- Holds the free end of a ball screw, 16 mm in diameter and about 770 mm between bearings, that moves a laser marker's carriage.
- Bearing: a 6000, 26 mm outside and 8 wide, on the screw's journal. The other end of the screw is fixed axially.
- Seat: the floor of a channel in an aluminium beam, 24 mm from the screw's axis. The floor is 5 mm thick, with two M5 threads 38 mm apart, one each side of the axis.
- The channel is 60 mm wide and 44 deep; up to 10 mm may stand out of it.
- Speed up to 1,800 rpm. Radial load is only the screw's own weight, a few newtons.
- The screw may warm by 30 °C more or less than the beam.
- Needed: 150 a year.

With so little load, position matters more than strength. The bore must sit 24 mm from the seat and let the bearing slide. I mill a 6061 block and bore it in one set-up.

The bore is 26 H7 and goes right through the 20 mm thickness. The bearing is 8 wide, so it can float 6 mm either way. Steel that warms by 30 °C grows 770 × 11.5 × 10⁻⁶ × 30 = 0.27 mm, and a shoulder would turn that into thrust.

The block is 50 wide, which leaves 5 mm each side in the channel, and 44 high, flush with the channel's mouth, so that only the screws' heads stand out. Its two 5.5 mm screw holes run the full height beside the bore. At 38 mm apart they leave 3.25 mm of metal towards the bore and the same towards the outside. M5 × 50 screws reach through the block and the whole 5 mm floor.

The model, in CadQuery:

```python
"""Screw support."""

import cadquery as cq

CLEAR = {3: 3.4, 4: 4.5, 5: 5.5, 6: 6.6, 8: 9, 12: 13}
LEAD_IN = 0.5
FLOAT_OD = 26
SUPPORT_T = 20
SUPPORT_HEIGHT = 24
SUPPORT_TOP = 20
SUPPORT_HOLES = (-19, 19)

result = (
    cq.Workplane("XY")
    .center(0, (SUPPORT_TOP - SUPPORT_HEIGHT) / 2)
    .box(50, SUPPORT_TOP + SUPPORT_HEIGHT, SUPPORT_T)
    .edges("|Z and >Y")
    .fillet(1.5)
    .faces(">Z")
    .workplane(origin=(0, 0, 0))
    .cskHole(FLOAT_OD, FLOAT_OD + 2 * LEAD_IN, 90)  # H7: a 6000 floats in it
    .faces(">Y")
    .workplane(origin=(0, 0, 0))
    .pushPoints([(x, 0) for x in SUPPORT_HOLES])
    .hole(CLEAR[5])
)
```
